Please design the joint that holds a drone's tubular leg against the flat outer face of its frame. The leg is 22 mm across, and a solid aluminium plug inside keeps it round under the bolts. Take the middle of the joint, on the leg's axis, as datum: the frame's face is 18.1 mm away there, and the leg slants 9.9° to that face. The face is 40 mm high, with the datum at mid-height; at the rear legs it ends 15 mm past the datum, on the foot's side.

Two M5 × 45 cap screws, square to the frame's face and 9 mm each side of the datum along the leg's line, pass through the leg into threads in the frame. Their tips may reach 15 mm behind the face.

In a hard landing the foot is pushed up with 276 N. The foot lies 376 mm below the datum, 80 mm outboard and 61 mm along the frame. The joint must not rattle, and a dealer must be able to change a leg. It is splashed with chemicals. 1,200 a year, four per drone.

A round clamp with a foot has the same section all along, so I saw it from a 6063-T6 extrusion and machine only the bore and what the slant needs.

The ring is 29 mm outside with a 22.2 mm bore, a wall of 3.4 mm. The leg slides in with 0.2 mm of clearance. An extruded bore can stray by about 0.25 mm, so I extrude it at 21.5 mm and bore it out to 22.2 mm before the slit is cut. A 1.6 mm slit through one side lets the two bolts close the ring on the leg, which removes the rattle and still lets the leg be drawn out.

The foot is 20 mm wide. I extrude it about 4 mm too deep and mill the back at 9.9°, so it seats along its whole 36 mm length. Only its lower corners overhang the frame's face, by about 3 mm at the bottom edge and, at the rear legs, by about 6 mm at the end; the bolts lie over 9 mm inside both edges. At its thin end about 4 mm of metal remains behind the bore.

Bolt holes are 5.5 mm, square to the milled back. Each has a 10 mm flat seat cut into the round top, since a screw head would otherwise bear on one edge. Anodising finishes it.

The model, in CadQuery:

```python
"""Leg socket, with the datum at the origin. Its bore runs along X, up the leg; its back, toward -Z, is milled to the slant of the frame's side rail."""

import math
import cadquery as cq


def sin(degrees):
    return math.sin(math.radians(degrees))


def cos(degrees):
    return math.cos(math.radians(degrees))


def tan(degrees):
    return math.tan(math.radians(degrees))


CLEAR = {3: 3.4, 4: 4.5, 5: 5.5, 6: 6.6}  # clearance holes by thread
ARM_Z = 396
RAIL_W = 16
RAIL_Y = 87
FRAME_Y = RAIL_Y + RAIL_W / 2
LEG_D = 22
LEG_RAKE = 34
LEG_LEAN = 12
SKID_Y = 193
FOOT_D = 40
SKID_Z = FOOT_D / 2
SOCKET_L, SOCKET_D, SOCKET_SLIT = 36, 29, 1.6
SOCKET_TILT = math.degrees(math.asin(cos(LEG_RAKE) * sin(LEG_LEAN)))  # of the leg against the rail's face
SOCKET_OFF = SKID_Y - (ARM_Z - SKID_Z) * tan(LEG_LEAN) - FRAME_Y
LEG_BOLTS = (-9, 9)
SOCKET_SEATS = [SOCKET_D / 2 / cos(SOCKET_TILT) - s * tan(SOCKET_TILT) - 1.2 for s in LEG_BOLTS]  # from the leg's middle to the bolt heads


seat = cq.Plane(
    origin=(0, 0, 0),
    xDir=(cos(SOCKET_TILT), 0, sin(SOCKET_TILT)),
    normal=(-sin(SOCKET_TILT), 0, cos(SOCKET_TILT)),
)
foot = (
    cq.Workplane("XY")
    .workplane(offset=-(SOCKET_OFF + 4))
    .rect(SOCKET_L, 20)
    .extrude(SOCKET_OFF + 4)
)
leg = cq.Workplane("YZ").circle(LEG_D / 2 + 0.1).extrude(SOCKET_L, both=True)
below = cq.Workplane(seat).workplane(offset=-SOCKET_OFF).rect(3 * SOCKET_L, 2 * SOCKET_D).extrude(-20)
slit = cq.Workplane(seat).box(2 * SOCKET_L, SOCKET_D, SOCKET_SLIT, centered=(True, False, True))

socket = (
    cq.Workplane("YZ")
    .circle(SOCKET_D / 2)
    .extrude(SOCKET_L / 2, both=True)
    .union(foot)
    .cut(leg)
    .cut(below)
    .cut(slit)  # lets it close on the leg
)
for s, height in zip(LEG_BOLTS, SOCKET_SEATS):
    socket = (
        socket.copyWorkplane(cq.Workplane(seat).workplane(offset=height + 5))
        .pushPoints([(s, 0)])
        .cboreHole(CLEAR[5], 10, 5, depth=45)
    )

result = socket
```
